Four screws raise this plate by 100 mm inside a carrier robot, and the load deck stands on it. Positions are from its centre, across then lengthwise.

Bronze nuts at (±102, ±136) push from below: 30 mm spigots, 52 mm flanges, three M5 threads on a 42 circle, one straight outboard. They need 0.5 mm of sideways freedom until tightened. On a flat toward the middle each carries a grease nipple, whose head, 6.5 mm across, reaches 6 mm above the plate's underside at (±69, ±136). Ball bushes at (±148, ±86) place the plate: 32 mm bodies, 54 mm flanges on top, four M5 screws on a 43 circle, at 45 degrees. Twelve deck columns stand at (±140, ±200), (±120, ±45) and (±160, ±45), each held by an M8 screw from below. Stop posts, 20 across, meet the underside at (±160, ±178). A switch flag takes two M4 screws at (-97, 74) and (-85, 74).

Motor, driver and switches stand up through the middle, within 100 by 345. Frame walls are at ±183, other parts at ±221. Payload 600 kg; 300 a year.

The plate must clear what stands in the middle, so it becomes a frame: 350 by 436 outside, with a window of 152 by 360. I mill it from 15 mm 6061, because the bush seats must match the guide posts and are best bored together.

Only the bushes locate it, in 32 mm bores. The nuts get 31 mm holes round their 30 mm spigots and 6 mm holes for M5 screws. Each can then settle on its own screw before it is tightened; held rigidly, four nuts and four guides would fight each other.

If the columns share 600 kg evenly, each bears 490 N. Along the side members bending is greatest between the nuts, 58 N m on each. At the column holes 45 mm from the middle that gives 58,000 / (81 × 15² / 6) = 19 MPa. The end members bear more: the columns stand on average 38 mm outboard of the nuts, so each end carries 3 × 490 × 0.038 = 56 N m on a width of 38 mm, and 56,000 / (38 × 15² / 6) = 39 MPa. 6061-T6 yields at about 240 MPa.

Columns get plain 9 mm holes, bushes and flag get tapped ones. The outer corners are rounded 30 and still cover the stop posts.

CAD program (CadQuery, mm):

```python
"""Lift plate."""

import math
import cadquery as cq

COLUMN_AT, COLUMN_GROUP = (140, 200), (20, 45)
LIFT_PLATE_T = 15
LIFT_PLATE_W = 350
LIFT_PLATE_L = 436
LIFT_WINDOW = (152, 360, 20)
SCREW_AT = (102, 136)  # 170 from the middle, where a gear of 114 teeth drives one of 56 on each screw (module 2)
NUT_D = 30
NUT_PCD = 42
NUT_FLOAT, NUT_SCREW_HOLE = 1, 6  # a nut finds its own place on its screw before it is drawn tight
GUIDE_AT = (148, 86)
SLIDER_D = 32
SLIDER_PCD = 43
SWITCH_Y = 60
FLAG_SCREWS = [(x, SWITCH_Y + 14) for x in (-97, -85)]
CLEAR = {3: 3.4, 4: 4.5, 5: 5.5, 6: 6.6, 8: 9, 10: 11}


def four(x, y):
    return [(-x, -y), (x, -y), (-x, y), (x, y)]


def polar(radius, angle):
    return (radius * math.cos(math.radians(angle)), radius * math.sin(math.radians(angle)))


def circle_of(pcd, count, start=0):
    return [polar(pcd / 2, start + 360 * k / count) for k in range(count)]


def shifted(places, by):
    return [(x + u, y + v) for x, y in places for u, v in by]


def rounded_plate(width, length, radius):
    return (
        cq.Workplane("XY")
        .rect(width, length)
        .extrude(LIFT_PLATE_T)
        .edges("|Z")
        .fillet(radius)
    )


DECK_SCREWS = four(*COLUMN_AT) + shifted([(-COLUMN_AT[0], 0), (COLUMN_AT[0], 0)], four(*COLUMN_GROUP))
NUT_SCREWS = [(x + math.copysign(1, x) * u, y + v) for x, y in four(*SCREW_AT) for u, v in circle_of(NUT_PCD, 3)]  # each nut's flat faces the middle
SLIDER_SCREWS = shifted(four(*GUIDE_AT), circle_of(SLIDER_PCD, 4, 45))

plate = (
    rounded_plate(LIFT_PLATE_W, LIFT_PLATE_L, 30)
    .cut(rounded_plate(*LIFT_WINDOW))
    .faces(">Z")
    .workplane(origin=(0, 0, 0))
    .pushPoints(four(*SCREW_AT)).hole(NUT_D + NUT_FLOAT)
    .pushPoints(four(*GUIDE_AT)).hole(SLIDER_D)
    .pushPoints(DECK_SCREWS).hole(CLEAR[8])
    .pushPoints(NUT_SCREWS).hole(NUT_SCREW_HOLE)
    .pushPoints(SLIDER_SCREWS).hole(5)
    .pushPoints(FLAG_SCREWS).hole(4)
)

result = plate
```
